- The 2 mm hex key of a folding pocket tool; it swings out of the handle and back. 200,000 a year.
- Datum: its pivot, a smooth 6.8 mm sleeve. The key must not come off it.
- Flat washers, 7 mm bore and 13 mm outside, press on both sides with about 260 N and hold the key at any angle by friction.
- Tip to ISO 2936: finished flats 1.96 to 2.00 mm. Proof torque 1.9 N m.
- The tip must reach at least 36 mm from the pivot. Folded, it must end within 50 mm, before the opposite stack of tools.
- Used in rain, with sweaty hands, on salted roads.

A single length of hexagonal wire does the whole job, curled while soft. Nothing is joined and nothing is machined. The steel is 42CrMo4, hardened after curling for the proof torque, then nickel-chrome plated against rust.

The wire is 1.97 mm across flats, because plating adds about 0.02 mm and the finished key may not exceed 2.00. It is curled with two flats facing the washers, so they bear on flat metal.

The eye has a 7 mm bore, 0.2 mm over the sleeve. It wraps 218 degrees and ends in a 7.5 mm straight tail, which gives the former something to hold. The tail stops about 1.6 mm from the shank, far too narrow for the sleeve to escape.

The shank reaches 43 mm, between the 36 needed and the 50 allowed. Both ends are rounded by 0.16 mm, which tumbling produces, so the tip enters a socket easily.

The part in CadQuery (millimetres):

```python
"""Hex key 2."""

from math import cos, radians, sin
import cadquery as cq

PLATING = 0.03
EYE_D = 7  # also the bore of the washers
WRAP = 218
TAIL = 7.5
SHORT_REACH = 43
LONG_REACH = 61
KEYS = {2: SHORT_REACH, 2.5: SHORT_REACH, 3: LONG_REACH, 4: SHORT_REACH, 5: LONG_REACH}
KEY_ROUND = 0.08  # the round of a key's ends, as a share of the size across flats


def corners(af):
    return af / cos(radians(30))


def key_depth(af):
    """Across the corners of a key before it is plated."""
    return corners(af - PLATING)


def curl_r(depth):
    """Centre-line radius of the eye in wire of that depth."""
    return (EYE_D + depth) / 2


def on_curl(r, turn):
    """The point of the curl after that many degrees of wrap."""
    a = radians(-90 - turn)
    return (r * cos(a), r * sin(a))


def tail_end(depth):
    r = curl_r(depth)
    x, y = on_curl(r, WRAP)
    return (x + TAIL * y / r, y - TAIL * x / r)


def eye_path(depth, reach):
    """The shank lies along +x below the pivot, and the tail curls back over it."""
    r = curl_r(depth)
    return (
        cq.Workplane("XY")
        .moveTo(reach, -r)
        .lineTo(0, -r)
        .threePointArc(on_curl(r, WRAP / 2), on_curl(r, WRAP))
        .lineTo(*tail_end(depth))
        .wire()
    )


af = 2

depth, reach = key_depth(af), KEYS[af]
key = (
    cq.Workplane("YZ", origin=(reach, -curl_r(depth), 0))
    .polygon(6, depth)
    .sweep(eye_path(depth, reach))
)
tail_face = key.faces(cq.selectors.NearestToPointSelector((*tail_end(depth), 0)))
key = key.faces(">X").add(tail_face).edges().fillet(KEY_ROUND * af)

result = key
```
